- The foot of a leaning sprayer boom, in which its pivot turns.
- Heights count from the pivot's axis, which runs fore and aft.
- Pin: 10 mm. Two flanged bushes, 12 mm outside, 11 mm long under 1 mm flanges, go in from front and rear.
- Fork around it: cheeks 27.8 mm apart; its floor lies 36 mm below the axis.
- Upright: 25 x 25 x 2 mm steel tube, its end 24 mm above the axis. Steel side plates lap the front and rear faces, from 13 mm up at the edges and 18 mm at the middle.
- Motion: 30 degrees of lean, slowly.
- Loads: 1,000 N from the actuator, and 16 N m of fore-and-aft rocking when the machine brakes.
- Spray and dust; no greasing.
- 160 needed each year.

The tube's 2 mm walls can't hold bushes, so its foot is solid. I saw it from 25 mm square S235 bar, which matches the tube's outside and welds to it and to the side plates.

Between the cheeks, 25 mm of steel and two 1 mm flanges leave 0.8 mm of play. The block reaches 24 mm up, where the tube begins, and 14 mm down. Its lower corners swing on a radius of √(14² + 12.5²) = 18.8 mm, well above the fork's floor.

A 12 mm bore leaves 6.5 mm of metal at the sides. It is drilled and reamed after welding, since the heat would pull a finished bore out of round and loosen the bushes. The bushes' middles are 14 mm apart, so rocking loads each with 1,140 N. With half the actuator's force that is 1,640 / (10 x 11) = 15 MPa, light for a dry bush.

The model, in FreeCAD:

```python
"""Pivot block."""

import FreeCAD as App
import Part
from FreeCAD import Vector

AHEAD = Vector(0, 1, 0)
POST = 25
BLOCK_S = (-14, 24)


def drill(shape, d, depth, way, *spots):
    """Cut round holes that start at the spots and run along way."""
    return shape.cut([Part.makeCylinder(d / 2, depth, Vector(*spot), way) for spot in spots])


def block(x, y, z):
    """A box between two values on each axis."""
    return Part.makeBox(x[1] - x[0], y[1] - y[0], z[1] - z[0], Vector(x[0], y[0], z[0]))


BUSH_D = 12

foot = block((-POST / 2, POST / 2), (-POST / 2, POST / 2), BLOCK_S)
foot = drill(foot, BUSH_D, POST, AHEAD, (0, -POST / 2, 0))

result = foot
Part.show(result)
```
